A lever and a pawl share one post, and we want both to snap from one side to the other, never resting in between. Something has to push them apart across their dead centre.

From the post: the lever's eye is 8 mm out and swings 25 degrees each way. The pawl's eye is 20 mm out and swings 8 degrees each way, opposite to the lever. Both eyes are 1 mm holes, open at the top, and their top faces are level within 0.1 mm. A washer of 10 mm radius round the post lies 2.1 mm above them. Inside 4.7 mm radius the lever's hub is in the way.

The effort should stay small and fairly even over the stroke. It sits in spray and flips some 1,600 times an hour of play. We need 100,000 a year.

At rest the eyes are 14 mm apart and in line they are 12, so the spring closes by only 2 mm as it passes dead centre. A coil spring between two eyes this close would need guides. A horseshoe of wire needs none.

It is bent from 0.6 mm stainless spring wire: two straight legs of 13 and 11 mm and a half circle of 7 mm radius. That long, thin path gives about 0.17 N/mm, so 2 mm of travel changes the push by only some 0.3 N. The wire is bent wider than 14 mm, so it always pushes outward. Bent to just 14 mm, it would not push at all at rest. So the program draws its free shape: the half circle is opened until each leg splays by 14 degrees and their ends stand 22 mm apart, so that they lie parallel once fitted. It then pushes with about 1.4 N at rest and 1.7 N in line, and the wire sees some 1,500 N/mm², three quarters of its strength.

Both ends turn down by 4 mm and drop about 2.3 mm into the eyes, where they can turn. The loop lies flat in the 2.1 mm under the washer, which keeps the lever's end from jumping out. With two legs of 12 mm, the lever's would clear the hub by only 0.02 mm, and that with the wire in the middle of the eye. The push moves it 0.2 mm toward the post, so at rest the leg would rub on the hub, nearly 0.2 mm too close. So the lever's leg is 13 mm long and the pawl's 11: that tilts the loop about 8 degrees away from the hub, and leaves 0.4 mm after the load has bowed the leg some 0.2 mm toward it.

CAD program (CadQuery, mm):

```python
"""Toggle spring. A wire horseshoe that pushes the lever's eye and the pawl's apart, so that both snap over centre.

Drawn free, as it is bent. The origin is at the lever's end, level with the middle of the loop's wire; the loop lies along x, and z is up.
"""

from math import cos, radians, sin
import cadquery as cq

TRIP_THROW = 25
PAWL_THROW = 8
LEVER_EYE = 8
PAWL_EYE = 20
TOGGLE_WIRE = 0.6
LEVER_ARM, PAWL_ARM = 13, 11  # unlike, to tilt the loop clear of the lever's hub
TOGGLE_SPLAY = 14  # of each leg when free: the ends stand 22 apart; 0 draws the spring as fitted
TOGGLE_LEG = 4
TOGGLE_BEND = 1.3


def polar(r, angle):
    return cq.Vector(r * cos(radians(angle)), r * sin(radians(angle)), 0)


TOGGLE_EYES = (polar(LEVER_EYE, 90 + TRIP_THROW), polar(PAWL_EYE, 90 - PAWL_THROW))
TOGGLE_SPAN = (TOGGLE_EYES[1] - TOGGLE_EYES[0]).Length

# The splay opens the half circle at both ends, and leaves its length alone
LOOP_R = TOGGLE_SPAN / 2 * 90 / (90 - TOGGLE_SPLAY)
LEVER_ROOT = polar(LEVER_ARM, TOGGLE_SPLAY)
LOOP_CENTRE = LEVER_ROOT + polar(LOOP_R, 90 + TOGGLE_SPLAY)
PAWL_ROOT = LOOP_CENTRE + polar(LOOP_R, 90 - TOGGLE_SPLAY)
PAWL_END = PAWL_ROOT + polar(PAWL_ARM, 180 - TOGGLE_SPLAY)

up = cq.Vector(0, 0, 1)
lever_bend = (up * -TOGGLE_BEND, polar(TOGGLE_BEND, TOGGLE_SPLAY))
pawl_bend = (PAWL_END - polar(TOGGLE_BEND, 180 - TOGGLE_SPLAY), PAWL_END - up * TOGGLE_BEND)

path = cq.Wire.assembleEdges(
    [
        cq.Edge.makeLine(up * -TOGGLE_LEG, lever_bend[0]),
        cq.Edge.makeTangentArc(lever_bend[0], up, lever_bend[1]),
        cq.Edge.makeLine(lever_bend[1], LEVER_ROOT),
        cq.Edge.makeThreePointArc(LEVER_ROOT, LOOP_CENTRE + cq.Vector(LOOP_R, 0, 0), PAWL_ROOT),
        cq.Edge.makeLine(PAWL_ROOT, pawl_bend[0]),
        cq.Edge.makeTangentArc(pawl_bend[0], polar(1, 180 - TOGGLE_SPLAY), pawl_bend[1]),
        cq.Edge.makeLine(pawl_bend[1], PAWL_END - up * TOGGLE_LEG),
    ]
)

result = cq.Workplane("XY", origin=(0, 0, -TOGGLE_LEG)).circle(TOGGLE_WIRE / 2).sweep(path)
```
